A small pump hangs in a robot's disinfectant tank and feeds a mist basin above it. The pipe between them is yours, and it also carries the pump.

Datum: the top face of the 10 mm PVC plate that closes the tank; the pipe is fixed in a 12.1 mm hole there.
- Pump: 95 g, push-in outlet for 12 mm pipe, 18 deep. Its body reaches 48 below the pipe's end. It delivers 2 L/min.
- Tank floor: 313 below the datum. Technicians pull the pump off downward, by hand, to clean its strainer.
- Basin floor: from 50 to 62 above, with a 12.5 mm hole and an O-ring of 11.5 bore. The basin is lifted off upward for service and put back blind.

Dilute chlorine and peroxide. We need 200 a year.

The plate is PVC and the pump takes 12 mm pipe, so this is a length of 12 mm PVC pipe, solvent-cemented into the plate. It resists the liquid and needs no fitting.

The foot decides the length. To come off, the pump must drop 18 mm. With the pipe ending 244 mm below the datum, the pump's underside is at 292, which leaves 21 mm above the tank floor. A longer pipe would draw the tank lower but trap the pump.

At the top the pipe ends 82 mm above the datum, 20 mm clear of the basin's floor, so the O-ring always grips plain pipe. That makes 326 mm in all.

The wall is 2 mm and the bore 8 mm, in which 2 L/min flow at 0.66 m/s. Both ends are faced on the lathe. The top gets a 1 mm chamfer, so that the basin's O-ring slides over it without being cut when it is lowered blind. The foot gets the same chamfer, because it is pushed past the seal in the pump's outlet after every cleaning, and a sharp edge can cut that seal.

The model, in build123d:

```python
"""Feed pipe. It stands on its foot at z = 0; the top face of the plate, the brief's datum, is at z = 244."""

from build123d import *

FEED_D = 12
FEED_T = 2
FEED_L = 326
PIPE_LEAD_IN = 1


def half_section(points):
    """Points (diameter, z), or (diameter, z, chamfer), of a round piece."""
    with BuildSketch(Plane.XZ) as section:
        Polygon(*[(p[0] / 2, p[1]) for p in points], align=None)
        for d, z, size in (p for p in points if len(p) > 2):
            chamfer(section.vertices().sort_by_distance((d / 2, z))[0], size)
    return section.sketch


def turned(points):
    with BuildPart() as part:
        revolve(half_section(points), Axis.Z)
    return part.part


d = FEED_D
wall = FEED_T
length = FEED_L

result = turned([(d - 2 * wall, 0), (d, 0, PIPE_LEAD_IN), (d, length, PIPE_LEAD_IN), (d - 2 * wall, length)])
```
